A fork lifts a 6 kg pod off its shelf by rising through a cut-out. The datum is the pod's centre, with lengths toward the rear. The cut-out is 220 mm wide from -127 to 106 mm, then 150 mm wide and open to the rear. Two 16 mm wide arms, 84 mm apart, carry the fork from 60 mm rearward, with M5 threads at 74 and 126 mm and 4 mm dowels at 100 mm. Two locating pins with 6 mm shanks must stand at 71 mm, ±69 mm, to enter the pod's base. Front pads go at -102 mm, ±88 mm. A seat round each pin carries the pod's rear; the seats are held by M3 screws in the fork at 57 mm, ±77 mm and at 80 mm, ±82 mm. A sensor 17 mm wide looks up at the pod from 27 mm, 22 mm left of the middle; its two M3 threads are at 48 mm, 5 mm to either side of its own middle. Forty a year, in a cleanroom.

The fork must pass the cut-out with room for position error, so it is 205 mm wide, with 7.5 mm a side, and narrows to 114 mm where the opening does. Flat 7.94 mm aluminium plate, laser-cut, keeps it thin and light.

The front pads take about 24 N of the pod's 59 N. Were the fork nothing but its two 28 mm tines from the arms forward, 162 mm, they would sag 24 x 162³/(3 x 68,900 x 2,336) = 0.2 mm. The 149 mm gap between them saves weight.

Position matters more than strength. The pin holes, one round dowel hole and one dowel slot are cut in one milling set-up after the laser. The slot takes up any error in the arms' spacing. Four M5 screws clamp the plate to the arms. A window lets the sensor stand in the plate's thickness. Green powder coat makes the moving part easy to see.

The part in CadQuery (millimetres):

```python
"""Fork. The origin lies on its top face, 48 mm behind the pod's centre; x points right, y to the rear and z up."""

import cadquery as cq

PLATE_8 = 7.94
CLEAR = {3: 3.4, 4: 4.5, 5: 5.5, 6: 6.6, 8: 9, 16: 17}
DOWEL_FREE = 4.02
DOWEL_SLOT = 6  # the second dowel of a pair stands in a slot
ARM_X = 42
FORK_W, FORK_GAP, FORK_TIP, FORK_ARC, FORK_WING, FORK_NECK, FORK_REAR = 205, 149, -168, -98, 50, 114, 90
FORK_SCREWS = (26, 78)
FORK_DOWEL_Y = 52
PIN_X = 69
PIN_Y = 23
PIN_TIGHT = 5.98
WING_TURN = 12
WING_HOLES = [(11, s * 12) for s in (-1, 1)]
FORK_SENSOR_X, FORK_SENSOR_Y = -22, -18


def both_sides(half):
    return [*half, *[(-x, y) for x, y in half[::-1]]]


def outward(x, y, turn):
    """A place on each side, whose x points away from the middle and this far forward."""
    return [cq.Location((s * x, y, 0), (0, 0, 1), 90 - s * (90 + turn)) for s in (-1, 1)]


def points_on(ats, points):
    return [(at * cq.Location((x, y, 0))).toTuple()[0][:2] for at in ats for x, y in points]


WINGS = outward(PIN_X, PIN_Y, WING_TURN)
WING_SCREWS = points_on(WINGS, WING_HOLES)
FORK_SENSOR_SCREWS = [(FORK_SENSOR_X + s * 5, FORK_SENSOR_Y + 18) for s in (-1, 1)]

side, gap, neck = FORK_W / 2, FORK_GAP / 2, FORK_NECK / 2
half = [(side, FORK_TIP), (side, FORK_WING - 14), (side - 18, FORK_WING), (neck, FORK_WING), (neck, FORK_REAR)]
sensor_window = (
    cq.Workplane("XY")
    .center(FORK_SENSOR_X, FORK_SENSOR_Y - 10)
    .rect(20, 44)
    .extrude(-PLATE_8)
    .edges("|Z")
    .fillet(4)
)

fork = (
    cq.Workplane("XY")
    .polyline(both_sides(half))
    .close()
    .extrude(-PLATE_8)
    .edges("|Z")
    .filter(lambda e: e.Center().y > 0)
    .fillet(6)
    .pushPoints([(0, FORK_ARC - 100)])
    .slot2D(200 + FORK_GAP, FORK_GAP, 90)
    .cutBlind(-PLATE_8)
    .edges("|Z and <Y")
    .fillet(9)
)

fork = (
    fork.cut(sensor_window)
    .pushPoints([(s * ARM_X, y) for s in (-1, 1) for y in FORK_SCREWS])
    .circle(CLEAR[5] / 2)
    .cutBlind(-PLATE_8)
    .pushPoints([(ARM_X, FORK_DOWEL_Y)])
    .circle(DOWEL_FREE / 2)
    .cutBlind(-PLATE_8)
    .pushPoints(FORK_SENSOR_SCREWS)
    .circle(CLEAR[3] / 2)
    .cutBlind(-PLATE_8)
    .pushPoints(points_on(WINGS, [(0, 0)]))
    .circle(PIN_TIGHT / 2)
    .cutBlind(-PLATE_8)
    .pushPoints(WING_SCREWS)
    .circle(3 / 2)
    .cutBlind(-PLATE_8)
    .pushPoints([(-ARM_X, FORK_DOWEL_Y)])
    .slot2D(DOWEL_SLOT, DOWEL_FREE)
    .cutBlind(-PLATE_8)
)

result = fork
```
